Design the upright body of a floor stand for a robot arm. Height is 507 mm from the floor to the underside of a 580 mm round top plate, which it must not outgrow. Two flat rings, 549.6 mm across and 12 mm thick, sit inside its ends, flush with them, and carry the floor anchors and the top plate's screws. Someone must be able to reach in from the rear, after the stand is in place, to tighten six anchors on a 450 mm circle at floor level. Load: 3.6 kN of weight and a tipping moment of 5 kN m from any side. Hands will touch the edges, and the hatchery floor is hosed every shift. Quantity: 500 a year.

A round tube is equally stiff whichever way the arm swings, and no stock tube has to match the rings if we roll our own. The blank is laser-cut from 4 mm S235, rolled to 558 mm outside and seam-welded. Its 550 mm bore takes the rings with 0.2 mm all round.

Access from the rear is an opening 50° wide, about 240 mm along the wall, from 50 to 230 mm above the floor. That admits a forearm and a spanner, and leaves a closed band above the floor ring. Undrained, that band would also dam the hose water that comes in at the opening: up to 50 mm could stand round the anchors. So the blank has four 10 mm drain holes, evenly round, clear of the opening and centred 17 mm above the floor, so that their lower edges are level with the ring's top. The ring's weld stops short of each hole, and on site mortar fills the floor inside the ring flush with its top. With the opening on the loaded side, 5 kN m still gives only about 8 MPa, before the local rise at the corners, which are rounded to 25 mm. Strength would allow a thinner wall. The opening's edges are broken by 0.35 mm for hands. There is also one 8 mm hole near the top. Paint follows welding.

The model, in FreeCAD:

```python
"""Pedestal shell."""

import FreeCAD as App
import Part
from FreeCAD import Vector

PEDESTAL_H = 530
EDGE_BREAK = 0.35  # on cut edges that a hand meets

PEDESTAL_D = 558
PEDESTAL_WALL = 4
TOP_T = 23
SHELL_HOLE = (106, 438, 8)  # degrees round, z, diameter
DRAIN_HOLES = tuple((angle, 17, 10) for angle in (45, 135, 225, 315))  # the same; their lower edges are level with the floor ring's top
HAND_HOLE = (50, 50, 230, 25)  # at the back, for the floor anchors: degrees wide, from z, to z, corner

ORIGIN = Vector(0, 0, 0)
UP = Vector(0, 0, 1)


def ring(bore, outside, z0, z1):
    base = Vector(0, 0, z0)
    return Part.makeCylinder(outside / 2, z1 - z0, base).cut(Part.makeCylinder(bore / 2, z1 - z0, base))


def drill(angle, z, d):
    """A radial drill through the wall, `angle` degrees round."""
    over = 1
    start = Vector(PEDESTAL_D / 2 + over, 0, z)
    tool = Part.makeCylinder(d / 2, 2 * PEDESTAL_WALL + over, start, Vector(-1, 0, 0))
    return tool.rotated(ORIGIN, UP, angle)


wide, low, high, corner = HAND_HOLE
shell = ring(PEDESTAL_D - 2 * PEDESTAL_WALL, PEDESTAL_D, 0, PEDESTAL_H - TOP_T)

opening = Part.makeCylinder(PEDESTAL_D / 2 + 10, high - low, Vector(0, 0, low), UP, wide)
shell = shell.cut(opening.rotated(ORIGIN, UP, 180 - wide / 2))

# the short edges through the wall are the opening's corners
corners = [e for e in shell.Edges if low - 1 < e.CenterOfMass.z < high + 1 and e.Length < 2 * PEDESTAL_WALL]
shell = shell.makeFillet(corner, corners)

# the long ones run round the opening, inside and outside
rims = [e for e in shell.Edges if low - 1 < e.CenterOfMass.z < high + 1 and e.Length > 2 * PEDESTAL_WALL]
shell = shell.makeChamfer(EDGE_BREAK, rims)

for angle, z, d in (SHELL_HOLE, *DRAIN_HOLES):
    shell = shell.cut(drill(angle, z, d))

result = shell
Part.show(result)
```
